This is the belly of a survey drone: a light skin over frame and camera that carries no landing load.

Datum: centre of the aircraft in the arms' plane; x aft, y sideways, z up; mm.
- Inside: frame plate out to |y| = 73.5; a lens 50 across at the centre, down to z = -57, which can swing 1.5 sideways.
- Ends: caps meet it at x = ±110, where the section is 57.5 in half width and 30 deep.
- Upper edge: held in side rails, 2 below the arms' plane. Arms of 12 diameter leave at 45°; side vents of 65 x 11 sit outside the skin, over air openings of 63 x 9 in the rails, centred on the arms' plane.
- Legs: 9 mm sockets with axes from (0, 0, 23), 54° off the fore-and-aft line and 46.5° from vertical. A rim of 11.5 covers each hole.
- M3 screws into brackets at (±96, ±48).
- Roof screws with 4.7 mm heads at (±38, ±69) need a 1.5 mm hex key from below, and mustn't drop out.
- A palm may press with 25 N. 120 a year.

A large, thin, smooth skin at this volume suits formed sheet: one tool, then trimming and drilling. I use ASA with a formed wall of 1.3 mm, which bears sun and a palm's push. Forming stretches the sheet to about 1.5 times its area, so it starts at 2 mm. Printing it would take long and leave layers to sand.

The shape has to leave the tool, so the upright belt below the rim has 3° of draft, and the flanks lean in far more. Bends have radii of 12 mm and up, because sheet thins at sharp corners. The shell is 156 mm wide and 58 deep in the middle, which just covers the lens, and slopes up to the caps at both ends.

All openings are cut afterwards. The lens gets 56 mm, so 1.5 mm is left at full swing. The leg holes are 10 mm, drilled along each leg's axis and hidden by its rim. At the roof screws I drill 4 mm: the key passes, and the 4.7 mm head can't. Four 3.4 mm holes on the flanks take the shell's own screws, square to the skin. Notches in the rim clear arms and vents.

The model, in build123d:

```python
"""Lower shell."""

import functools
import math
from build123d import *

ROTORS = {"front left": (225, -1, 105), "front right": (135, 1, 57), "rear right": (45, -1, 121), "rear left": (315, 1, 49)}  # arm bearing, hand (1: anticlockwise), blade bearing
ARM_ANGLES = [arm for arm, _, _ in ROTORS.values()]
M3_CLEAR = 3.4
SEAM_X, HULL_X, END_X = 110, 120, 140
ROOF, BELLY = 61, 58
ROOF_ROWS = ((0, 78, 14, 49, ROOF, 8, 12), (45, 78, 14, 49, ROOF, 8, 12), (60, 74.5, 14, 46.5, 59, 9, 14), (80, 68.5, 14, 44, 52.5, 11, 18), (95, 63, 14, 43.5, 46, 13, 20), (SEAM_X, 57.5, 14, 44, 39, 14, 21))
BELLY_ROWS = ((0, 78, 16, 36, BELLY, 14, 22), (30, 78, 16, 36, BELLY, 14, 22), (45, 78, 16, 36, 55.5, 14, 22), (60, 74.5, 16, 37, 49.5, 14, 21), (80, 68.5, 16, 39, 41.5, 14, 19), (95, 63, 16, 41, 35.5, 13, 17), (SEAM_X, 57.5, 16, 43, 30, 12, 14))
SHELL_STEP = 10  # between the sections of a shell
SHELL_DRAFT = 3  # degrees on the belt
SHELL_WALL = 1.3
RIM = 2  # each shell's rim stands off the arm plane
TRIM_PLAY = 0.25  # round the formed shells' edges
ARM_NOTCH_W, ARM_NOTCH_H = 13, 6.5
VENT_NOTCH_L, VENT_NOTCH_H = 64, 4.5
LENS_HOLE_D = 56  # the cradle meets its stops before the lens meets the belly
KEY_HOLE_D = 4  # under each roof screw: the key goes in and the head stays captive
SHELL_SCREW_Y = 48  # on the lower flank, at each bulkhead
LUG_X = 38
LUG_Y = 69
STANDOFF_X = (68, 96)
LEG_BEARING, LEG_SPLAY, LEG_APEX = 54, 46.5, 23
LEG_SEAT = 83  # from the apex to the socket's shoulder
SOCKET_L = 28
LEG_HOLE_D = 10  # in the lower shell
UP = (Align.CENTER, Align.CENTER, Align.MIN)
DOWN = (Align.CENTER, Align.CENTER, Align.MAX)


def four(x, y):
    return [(-x, -y), (-x, y), (x, y), (x, -y)]


LEG_BEARINGS = (180 + LEG_BEARING, 180 - LEG_BEARING, LEG_BEARING, -LEG_BEARING)


def eased(rows, x):
    """The row at x, on curves that pass through the given rows and never overshoot them."""
    rates = [[(v - u) / (b[0] - a[0]) for u, v in zip(a, b)] for a, b in zip(rows, rows[1:])]
    slopes = [rates[0], *([2 * p * q / (p + q) if p * q > 0 else 0 for p, q in zip(a, b)] for a, b in zip(rates, rates[1:])), rates[-1]]
    k = max([0, *(i for i in range(len(rows) - 1) if rows[i][0] <= x)])
    h = rows[k + 1][0] - rows[k][0]
    t = (x - rows[k][0]) / h
    return [(1 + 2 * t) * (1 - t) ** 2 * a + t * (1 - t) ** 2 * h * p + t * t * (3 - 2 * t) * b + t * t * (t - 1) * h * q for a, b, p, q in zip(rows[k], rows[k + 1], slopes[k], slopes[k + 1])]


def contour(rows, x, inset=0):
    """A quarter of the skin at x as (y, z): foot of the belt, then start, middle and end of the shoulder's arc and of the crown's."""
    _, width, shoulder, crown, height, *radii = eased(rows, abs(x))
    corners = [Vector(width, 0), Vector(width - shoulder * math.tan(math.radians(SHELL_DRAFT)), shoulder), Vector(crown, height), Vector(0, height)]
    points = [(width - inset, 0)]
    for before, corner, after, radius in zip(corners, corners[1:], corners[2:], radii):
        a, b = (before - corner).normalized(), (after - corner).normalized()
        half, inward = math.radians(a.get_angle(b)) / 2, (a + b).normalized()
        centre = corner + inward * (radius / math.sin(half))
        ways = [(corner + a * (radius / math.tan(half)) - centre).normalized(), -inward, (corner + b * (radius / math.tan(half)) - centre).normalized()]
        points += [tuple(centre + way * (radius - inset))[:2] for way in ways]
    return points


def arch(rows, x, inset, side, at):
    """Belts, shoulders, flanks and crown of one half of a section, which stands at x = at."""
    right = [Vector(at, y, side * z) for y, z in contour(rows, x, inset)]
    p = right + [Vector(q.X, -q.Y, q.Z) for q in reversed(right)]
    return [edge for k in range(0, 12, 3) for edge in (Edge.make_line(p[k], p[k + 1]), Edge.make_three_point_arc(*p[k + 1:k + 4]))] + [Edge.make_line(p[12], p[13])]


@functools.cache
def hull(side, inset=0):
    """The solid above (1) or below (-1) the arm plane, so far inside the skin; it runs on past the cap seams."""
    wires = []
    for x in range(-HULL_X, HULL_X + 1, SHELL_STEP):
        edges = arch(ROOF_ROWS if side > 0 else BELLY_ROWS, x, inset, side, x)
        wires.append(Wire([*edges, Edge.make_line(edges[-1] @ 1, edges[0] @ 0)]))
    return Solid.make_loft(wires)


@functools.cache
def shell_screw_plane(x, y):
    """On the lower shell's flank at that place, with z pointing out."""
    point, normal = next(hit for face in hull(-1).faces() if (hit := face.find_intersection_points(Axis((x, y, 0), (0, 0, -1)))) and hit[0][0].Z < -RIM)[0]
    return Plane(point, z_dir=normal)


def leg_place(bearing, along):
    """On a leg's axis, so far from the apex, with z pointing to the foot."""
    return Pos(0, 0, LEG_APEX) * Rot(0, 0, bearing) * Rot(0, 180 - LEG_SPLAY, 0) * Pos(0, 0, along)


SHELL_SCREWS = four(STANDOFF_X[1], SHELL_SCREW_Y)


@functools.cache
def formed_shell(side):
    """A shell as trimmed, with the notches for arms and vents."""
    with BuildPart() as shell:
        add(hull(side))
        Box(2 * (SEAM_X - TRIM_PLAY), 2 * END_X, 2 * END_X, mode=Mode.INTERSECT)
        add(hull(side, SHELL_WALL), mode=Mode.SUBTRACT)
        Box(2 * END_X, 2 * END_X, 2 * RIM, mode=Mode.SUBTRACT)
        for bearing in ARM_ANGLES[:2]:
            Box(2 * END_X, ARM_NOTCH_W, 2 * ARM_NOTCH_H, rotation=(0, 0, bearing), mode=Mode.SUBTRACT)
        Box(VENT_NOTCH_L, 2 * END_X, 2 * VENT_NOTCH_H, mode=Mode.SUBTRACT)
    return shell.part


with BuildPart() as shell:
    add(formed_shell(-1))
    with Locations((0, 0, -BELLY)):
        Cylinder(LENS_HOLE_D / 2, 10, mode=Mode.SUBTRACT)
    with Locations(*(leg_place(a, LEG_SEAT) for a in LEG_BEARINGS)):
        Cylinder(LEG_HOLE_D / 2, SOCKET_L, align=UP, mode=Mode.SUBTRACT)
    with Locations(*(shell_screw_plane(*p).location for p in SHELL_SCREWS)):
        Cylinder(M3_CLEAR / 2, 8, mode=Mode.SUBTRACT)
    with Locations(*four(LUG_X, LUG_Y)):
        Cylinder(KEY_HOLE_D / 2, BELLY, align=DOWN, mode=Mode.SUBTRACT)

result = shell.part
```
